In a small contactor, two steel yokes must stay pressed forward against fixed ribs, because their position sets the contact gap. Design the elastic part behind them that does this and softens the blow when the magnet closes.

Take the plastic floor behind the yokes as datum. The yokes' flat backs stand 1.5 mm in front of it. Together they span 32 x 43 mm, parted by a 6.6 mm gap that widens to a 14.5 mm round opening in the middle. Two hard seats, 1.3 mm high and 18.8 mm apart, run along the floor on either side of the centre line. A moving rivet head comes within 2.95 mm of the floor at the opening.

The push should be about 30 N. A fitter can press the closed magnet rearward with up to 20 N, and the push also loads the four plastic clasps that hold the housing. The cabinet runs from -25 to 60 °C, and the coil beside the yokes adds 4.4 W. The part must stay in place while the base is turned over in assembly. Volume is 500,000 a year.

A flat strip of solid EPDM, about 40 Shore A, does both jobs. It is cut with a steel-rule die from self-adhesive sheet, so it needs no mould and stays on the floor during assembly. EPDM remains elastic in the cold and tolerates the coil's warmth.

The strip is 2 mm thick and sits in a 1.5 mm gap, a squeeze of 25%. If a blow drives the yokes back onto the hard seats, the squeeze stops at (2 - 1.3) / 2 = 35%.

It is 30 mm long and 4 mm wide, so one piece reaches both yokes across the round opening. Only the two ends are squeezed, about 62 mm² in all, and 30 N on that is 0.5 MPa. The force is an estimate, still to be tested. It exceeds the fitter's 20 N. A strip twice as wide would put about 60 N on the clasps.

The middle stays 2 mm high, 0.95 mm clear of the rivet head. The corners have a 1 mm radius.

The part in build123d (millimetres):

```python
"""Damping pad."""

from build123d import *

PAD_W = 4
PAD_L = 30
PAD_T = 2
PAD_R = 1


def span(size, middle=0):
    return middle - size / 2, middle + size / 2


def both_sides(half):
    """An outline from its right half."""
    return [*half, *[(-u, *rest) for u, *rest in reversed(half)]]


def outline(corners):
    """Sketches a polygon; a third number rounds that corner."""
    face = Face(Wire.make_polygon([corner[:2] for corner in corners]))
    for u, v, radius in (corner for corner in corners if len(corner) == 3):
        face = face.fillet_2d(radius, [face.vertices().sort_by_distance((u, v))[0]])
    add(face if face.normal_at().Z > 0 else -face)


PAD_OUTLINE = both_sides([(PAD_W / 2, y, PAD_R) for y in span(PAD_L)])
corners = PAD_OUTLINE
thickness = PAD_T
hole = 0

with BuildPart() as plate:
    with BuildSketch():
        outline(corners)
    extrude(amount=thickness)
    if hole:
        Hole(hole / 2)

result = plate.part
```
